- Rear wiping lip of a floor squeegee. It must dry a track 870 mm wide, and it closes the back of the suction channel; water enters at the front.
- Fixed to the outer edge of a curved beam: radius 560 mm, reaching 50° to each side, edge from 35 to 55 mm above the floor.
- Eight M5 screws in that edge, 45 mm above the floor, 13° apart, symmetrical about the middle.
- An outer clamping strip covers it from 29 to 55 mm.
- At work the beam is level and the lip must stay pressed to the floor by its own bending.
- Wears on hard floors, wet with detergent. One for each machine, 150 a year, plus spares.

A wiping lip has to bend easily and resist wear, which suits natural rubber. I cut it flat from 3 mm sheet and let the beam give it its curve, so spares ship flat and need no mould.

The strip is 58 mm high. Clamped level with the beam's top, it would reach 3 mm below the floor, and that excess is what bends it and keeps it pressed down. Between clamping strip and floor 29 mm is free to flex.

It spans 50.6° to each side, slightly more than the beam. On its outer face, at a radius of 563 mm, the tips stand 563 × sin 50.6° = 435 mm from the middle, which makes the 870 mm. Eight 5.5 mm holes match the screws. The lower edge is plain, without notches, because any gap here would leave a wet line and let in air.

The model, in OpenSCAD:

```openscad
// Rear blade, drawn as the beam curves it, but not yet bent by the floor.
//
// z = 0 is the floor, and +y points to the rear; the centre of the beam's curve lies at y = -160.

$fn = 96;

CLEAR = 5.5;  // clearance hole for M5, ISO 273 medium
BLADE_R = 560;
BLADE_CENTRE = -160;
BLADE_SPAN = 50.6;
BLADE_H = 55;
BLADE_T = 3;
BLADE_SCREW_PITCH = 13;
BLADE_SCREWS = 8;
BLADE_SCREW_Z = 45;
BLADE_BEND = 3;

low = -BLADE_BEND;

module sector(inner, outer, start, angle, height) {
    rotate([0, 0, start])
        rotate_extrude(angle = angle, $fn = 720)
            translate([inner, 0])
                square([outer - inner, height]);
}

// The screws along the rear edge of the beam.
module blade_places() {
    for (k = [0 : BLADE_SCREWS - 1])
        rotate([0, 0, (k - (BLADE_SCREWS - 1) / 2) * BLADE_SCREW_PITCH])
            translate([0, BLADE_R, BLADE_SCREW_Z])
                rotate([-90, 0, 0])
                    children();
}

translate([0, BLADE_CENTRE, 0])
    difference() {
        translate([0, 0, low])
            sector(BLADE_R, BLADE_R + BLADE_T, 90 - BLADE_SPAN, 2 * BLADE_SPAN, BLADE_H - low);
        blade_places()
            cylinder(d = CLEAR, h = 3 * BLADE_T, center = true);
    }
```
